For safety, a heater's earth must connect before its power does, and the same path returns radio-frequency current. This pin screws into an M4 hole, tapped 10 mm deep in an aluminium face that counts as zero, over 2 mm of washers up to 9 mm across. It plugs into a 4 mm round socket. The power pins' tips are at 24 mm and the stem around them ends at 27 mm. An open notch 9.4 mm wide gives access for a spanner from above. It works in air at about 100 °C, and 200 are needed a year.

CuCr1Zr conducts nearly as well as copper but is strong enough for an M4 thread. The pin is sawn from 6 mm hexagon bar and turned, so the spanner flats come with the stock; they are 8 mm high. Nickel plating covers it.

The 4 mm plug end rises 16.5 mm above the hexagon. With the washers its tip is at 2 + 8 + 16.5 = 26.5 mm, so it meets 2.5 mm before the power pins and still stays inside the stem. The shank is 10 mm long and puts 8 mm of thread into the aluminium. A relief, 3 mm across and 1.5 long, lets the thread run out below the hexagon. The tip has a 0.8 mm chamfer.

CAD program (CadQuery, mm):

```python
"""Earth pin. Z = 0 is the hexagon's underside, 2 mm above the aluminium face."""

import math

import cadquery as cq

PIN_D = 4
PIN_TIP = 0.8
EARTH_SHANK = 10
EARTH_AF = 6
EARTH_HEX_H = 8
EARTH_L, EARTH_RELIEF = 16.5, (3, 1.5)  # stands above the power pins, to meet first
BOLT_D = 4


def shank(d, length, relief_d, relief_l):
    thread = (
        cq.Workplane("XY", origin=(0, 0, -length))
        .circle(d / 2)
        .extrude(length - relief_l)
        .faces("<Z")
        .chamfer((d - relief_d) / 2)
    )
    relief = cq.Workplane("XY", origin=(0, 0, -relief_l)).circle(relief_d / 2).extrude(relief_l)
    return thread.union(relief)


pin = (
    cq.Workplane("XY")
    .circle(PIN_D / 2)
    .extrude(EARTH_HEX_H + EARTH_L)
    .faces(">Z")
    .chamfer(PIN_TIP)
)
hexagon = (
    cq.Workplane("XY")
    .polygon(6, EARTH_AF / math.cos(math.pi / 6))
    .extrude(EARTH_HEX_H)
)

result = pin.union(hexagon).union(shank(BOLT_D, EARTH_SHANK, *EARTH_RELIEF))
```
